- The fixed core of an outrunner motor: it carries the stator outside and the shaft's bearings inside, and bolts to a drone's arm.
- Datum: the arm's top face, z = 0, on the motor's axis.
- Arm: four M4 screws at 45° to its length, on a 30 mm circle, reaching up to z = 4.5 mm.
- Stator: 19 mm bore, from z = 10.5 to 22.5 mm, to be bonded.
- Bearings: two, 6 × 15 × 5 mm. The shaft sets the lower one's bottom at z = 2 and the upper one's top at z = 24 mm.
- Room: the bell turns above z = 6 mm with a 46 mm bore. Winding wires come down 14.5 mm from the axis on the arm's side.
- Loads: 41 N upwards, 1.25 N m of torque.
- Dry, dusty air. 2,000 a year.

Both bearing seats and the stator's spigot must run true to one another, so this is a turned part, in 6061-T6, with the feet milled afterwards.

The tube is 18.96 mm outside, which leaves 0.02 mm all round for adhesive in the stator's bore. The torque puts 1.25 / 0.0095 = 132 N on a bond of π × 19 × 12 = 716 mm², under 0.2 MPa. A 22 mm shoulder sets the stator's height. The bearing seats are 14.99 mm, with a 12.5 mm bore between them whose ends are the shoulders. Lift pushes the lower bearing up against its shoulder. The tube's wall is still 2 mm at the upper seat.

Four lugs, 8.5 mm wide and 5.5 mm high, reach out to the screws and stay under the bell. They are tapped M4 right through and leave 2.25 mm round the thread. Between them the 25 mm disc keeps 2 mm from the winding's wires.

The part in FreeCAD (millimetres):

```python
"""Motor base."""

import math
import FreeCAD as App
import Part
from FreeCAD import Vector

MOTOR_PCD = 30
STATOR_Z = 10.5
STATOR_BORE = 19
BASE_D, BASE_H, LUG_W, SHOULDER_D, TUBE_TOP, TUBE_BORE = 25, 5.5, 8.5, 22, 24, 12.5
BEARING_W = 5
LOW_BEARING = 2
GLUE_GAP, LEAD_IN = 0.04, 0.4
BEARING_SEAT = 14.99

ORIGIN, Z_AXIS = Vector(0, 0, 0), Vector(0, 0, 1)


def both(*spots):
    """Each spot on the left and on the right."""
    return [(x, side * y) for x, y in spots for side in (-1, 1)]


def square(pitch, x=0):
    return both((x - pitch / 2, pitch / 2), (x + pitch / 2, pitch / 2))


MOTOR_HOLES = square(MOTOR_PCD / math.sqrt(2))


def section(points):
    """The half section (radius, z) of a turned piece."""
    corners = [Vector(r, 0, z) for r, z in points]
    return Part.Face(Part.makePolygon(corners + corners[:1]))


def drill(spots, diameter):
    """Through holes along z, as a sketch."""
    return Part.makeCompound([Part.Face(Part.Wire(Part.makeCircle(diameter / 2, Vector(x, y, 0)))) for x, y in spots])


def polar(radius, angle):
    return Vector(radius * math.cos(angle), radius * math.sin(angle), 0)


def base_plan(fillet):
    """The round base with its four lugs, filleted where they meet."""
    r, w, end = BASE_D / 2, LUG_W / 2, MOTOR_PCD / 2
    # Fillet centre, seen along a lug that points to +x
    cy = w + fillet
    cx = math.sqrt((r + fillet) ** 2 - cy ** 2)
    turn = math.atan2(cy, cx)
    middle = Vector(cx, -cy, 0) + polar(fillet, (math.pi - turn + math.pi / 2) / 2)

    lug = [
        Part.Arc(polar(r, -turn), middle, Vector(cx, -w, 0)).toShape(),
        Part.LineSegment(Vector(cx, -w, 0), Vector(end, -w, 0)).toShape(),
        Part.Arc(Vector(end, -w, 0), Vector(end + w, 0, 0), Vector(end, w, 0)).toShape(),
        Part.LineSegment(Vector(end, w, 0), Vector(cx, w, 0)).toShape(),
        Part.Arc(Vector(cx, w, 0), Vector(middle.x, -middle.y, 0), polar(r, turn)).toShape(),
        Part.Arc(polar(r, turn), polar(r, math.pi / 4), polar(r, math.pi / 2 - turn)).toShape(),
    ]
    edges = [edge.rotated(ORIGIN, Z_AXIS, angle) for angle in (45, 135, 225, 315) for edge in lug]
    return Part.Face(Part.Wire(edges))


BASE_OUTSIDE = [(SHOULDER_D / 2, BASE_H), (SHOULDER_D / 2, STATOR_Z), ((STATOR_BORE - GLUE_GAP) / 2, STATOR_Z), ((STATOR_BORE - GLUE_GAP) / 2, TUBE_TOP - LEAD_IN),
                ((STATOR_BORE - GLUE_GAP) / 2 - LEAD_IN, TUBE_TOP)]
BASE_TOP_SEAT = [(BEARING_SEAT / 2 + LEAD_IN, TUBE_TOP), (BEARING_SEAT / 2, TUBE_TOP - LEAD_IN), (BEARING_SEAT / 2, TUBE_TOP - BEARING_W), (TUBE_BORE / 2, TUBE_TOP - BEARING_W)]
BASE_LOW_SEAT = [(BEARING_SEAT / 2 + LEAD_IN, 0), (BEARING_SEAT / 2, LEAD_IN), (BEARING_SEAT / 2, LOW_BEARING + BEARING_W), (TUBE_BORE / 2, LOW_BEARING + BEARING_W)]

base = base_plan(2.2).extrude(Vector(0, 0, BASE_H))
tube = section([(0, BASE_H), *BASE_OUTSIDE, (0, TUBE_TOP)]).revolve(ORIGIN, Z_AXIS, 360)
base = base.fuse(tube).removeSplitter()
bore = section([(0, 0), *BASE_LOW_SEAT, *BASE_TOP_SEAT[::-1], (0, TUBE_TOP)]).revolve(ORIGIN, Z_AXIS, 360)
base = base.cut(bore)
base = base.cut(drill(MOTOR_HOLES, 4).extrude(Vector(0, 0, BASE_H)))  # M4

result = base.removeSplitter()
Part.show(result)
```
